Two sprung legs of a 19.2 kg unmanned aircraft meet under its belly at a cross-member, one pair in front and one behind. 120 cross-members are needed a year.

Positions are from the member's middle, at the belly's outer surface; "inward" is toward the payload bay.
- Legs bear on the underside, each by two M5 screws, 18 and 44 mm out.
- In a hard landing each foot pushes up with 344 N, 228 mm out. The legs are raked away from the payload bay: a front foot stands 62 mm outward of its member's middle, a rear one 118 mm.
- A 4 mm plywood frame stands against the outward face, 7 mm from the middle, with M4 screws at 0 and 31 mm either side, 6.5 mm up.
- Fore-and-aft keels lie against both ends, 118 mm apart, with M4 screws at 0 and 22 mm inward, 6.5 mm up.
- A payload plate hangs on M4 screws 53.5 mm out and 30 mm inward.
- The underside must lie flush with the belly.

The landing decides the section. At the inner leg screw the foot's moment is 344 N x 210 mm = 72 N m. A bar 14 mm wide and 13 high, less a 5 mm hole, has 254 mm³ there, so the stress is about 285 MPa. That is above the yield of 6061-T6 but well under the 503 MPa of 7075-T6, which I choose. A rear foot also twists its end of the bar with 344 N x 118 mm = 41 N m, which the keel takes through its two screws. In the full bar that is about 81 MPa of shear; even combined with the whole 285 MPa it makes about 320 MPa, so the choice stands.

The bar is 118 mm long, to fit between the keels. At each end an 11 mm wide ear runs inward to take the payload screw and the keel's second screw, so legs, keels and payload plate share one piece. A 4 mm radius eases the corner where ear and bar meet.

It is milled from flat bar in two set-ups, and the side holes are drilled and tapped in a jig. The leg and payload threads go right through the 13 mm. The frame's holes stop 2 mm short of the far face. All side holes lie at mid-height, where bending stress is least.

The part in build123d (millimetres):

```python
"""Leg beam. Lies flush in the belly against its frame, so that the legs bear on metal; the ears take the keels and the payload plate."""

from build123d import *

LEG_BOLTS, LEG_BOLT_D = (18, 44), 5
BEAM = (118, 14, 13)  # leg beam: length, width, height
BEAM_SCREWS, EAR_Y, EAR_W = (-31, 0, 31), 30, 11
KEEL_SCREWS = (0, 22)
SIDES = (1, -1)


def rod(d, start, end):
    way = Vector(end) - Vector(start)
    return Solid.make_cylinder(d / 2, way.length, Plane(start, z_dir=way))


EAR_X = (BEAM[0] - EAR_W) / 2


def beam_outline(grow=0):
    """A bar with an ear at each end."""
    with BuildSketch() as outline:
        RectangleRounded(BEAM[0] + 2 * grow, BEAM[1] + 2 * grow, 2 + grow)
        with Locations([(side * EAR_X, EAR_Y / 2) for side in SIDES]):
            SlotCenterToCenter(EAR_Y, EAR_W + 2 * grow, rotation=90)
        fillet([v for v in outline.vertices() if abs(v.Y - BEAM[1] / 2 - grow) < 0.01 and abs(v.X) < EAR_X], 4 - grow)
    return outline.sketch


length, width, high = BEAM
with BuildPart() as beam:
    extrude(beam_outline(), high)
    with Locations([(side * x, 0, high) for side in SIDES for x in LEG_BOLTS]):
        Hole(LEG_BOLT_D / 2)  # M5
    with Locations([(side * EAR_X, EAR_Y, high) for side in SIDES]):
        Hole(2)  # M4
    for x in BEAM_SCREWS:
        add(rod(4, (x, -width / 2, high / 2), (x, width / 2 - 2, high / 2)), mode=Mode.SUBTRACT)  # M4
    add([rod(4, (side * length / 2, y, high / 2), (side * (length / 2 - EAR_W + 2), y, high / 2)) for side in SIDES for y in KEEL_SCREWS], mode=Mode.SUBTRACT)  # M4

result = beam.part
```
